A hedge trimmer's front handle is joined to its gear case by this part. Two M5 bolts rise from the flat case top, 17 mm apart along the machine. Measured from the front one, the handle's flat saddle is centred 17.8 mm forward and 28.5 mm up, leans 13 degrees forward and has two M5 bolts 40 mm apart across the machine. The user's hand, 156 mm above the case top and 33 mm ahead of the front bolt, lifts or pushes along the machine with 150 N. It lives outdoors, and 30,000 are needed yearly.

Two flat faces at an angle make a bent plate the simplest answer. I blank it from S355, pierce the holes, bend it once through 77 degrees and zinc-plate it against rain.

A push at the grip is the worst load: 150 N × 154 mm = 23 N·m in the foot. At the front bolt the plate is 54.6 mm wide, less a 5.5 mm hole. With 4 mm of thickness that gives 177 MPa, half of the steel's yield; with 3 mm it would be about 314 MPa.

The leg is 56 mm wide and 34 mm long, which leaves 8 mm from each saddle bolt's centre to the side edge. Behind the front bolt the foot tapers, because the bolts have taken up part of the moment there. The bend has a 4 mm inner radius, equal to the thickness, so the outside doesn't crack.

The model, in CadQuery:

```python
"""Handle bracket. Z = 0 is the case top, -X points forward, and the front case bolt stands at X = -159."""

from math import atan2, cos, pi, radians, sin, tan
import cadquery as cq


CLEAR = 5.5
NOSE_BOLTS = [(-159, 0), (-142, 0)]  # the two that rise from the case top, front one first
LEAN = 13
SADDLE_BOLTS = [(-20, 0), (20, 0)]
BRACKET_T, BRACKET_BEND, BRACKET_X, BRACKET_LEG, BRACKET_BOLT = 4, 4, -168, 34, 22

BRACKET_ANGLE = 90 - LEAN
FLANGE = cq.Plane(
    origin=(
        BRACKET_X - BRACKET_BEND * sin(radians(BRACKET_ANGLE)),
        0,
        BRACKET_T + BRACKET_BEND * (1 - cos(radians(BRACKET_ANGLE))),
    ),
    xDir=(0, -1, 0),
    normal=(-cos(radians(LEAN)), 0, -sin(radians(LEAN))),
)
BRACKET_HALF = 28
BRACKET_FOOT = [(BRACKET_X + 8, BRACKET_HALF, 4), (NOSE_BOLTS[1][0] + 9, 9, 5)]

# Half of the foot, with its corners rounded, then mirrored about the X axis
(x1, y1, r1), (x2, y2, r2) = BRACKET_FOOT
slope = atan2(y1 - y2, x2 - x1)
t1, t2 = r1 * tan(slope / 2), r2 * tan((pi / 2 - slope) / 2)

foot = (
    cq.Workplane("XY")
    .moveTo(BRACKET_X, 0)
    .lineTo(BRACKET_X, BRACKET_HALF)
    .lineTo(x1 - t1, y1)
    .tangentArcPoint((x1 + t1 * cos(slope), y1 - t1 * sin(slope)), relative=False)
    .lineTo(x2 - t2 * cos(slope), y2 + t2 * sin(slope))
    .tangentArcPoint((x2, y2 - t2), relative=False)
    .lineTo(x2, 0)
    .close()
    .extrude(BRACKET_T)
    .mirror("XZ", union=True)
)
nose_holes = cq.Workplane("XY").pushPoints(NOSE_BOLTS).circle(CLEAR / 2).extrude(BRACKET_T)

bend = (
    cq.Workplane("YZ", origin=(BRACKET_X, 0, 0))
    .moveTo(0, BRACKET_T / 2)
    .rect(2 * BRACKET_HALF, BRACKET_T)
    .revolve(BRACKET_ANGLE, (0, BRACKET_T + BRACKET_BEND), (1, BRACKET_T + BRACKET_BEND))
)

flange = (
    cq.Workplane(FLANGE)
    .moveTo(-BRACKET_HALF, 0)
    .lineTo(BRACKET_HALF, 0)
    .lineTo(BRACKET_HALF, BRACKET_LEG - 6)
    .tangentArcPoint((BRACKET_HALF - 6, BRACKET_LEG), relative=False)
    .lineTo(-BRACKET_HALF + 6, BRACKET_LEG)
    .tangentArcPoint((-BRACKET_HALF, BRACKET_LEG - 6), relative=False)
    .close()
    .extrude(BRACKET_T)
)
saddle_holes = (
    cq.Workplane(FLANGE)
    .pushPoints([(x, BRACKET_BOLT) for x, _ in SADDLE_BOLTS])
    .circle(CLEAR / 2)
    .extrude(BRACKET_T)
)

result = foot.union(bend).union(flange).cut(nose_holes).cut(saddle_holes)
```
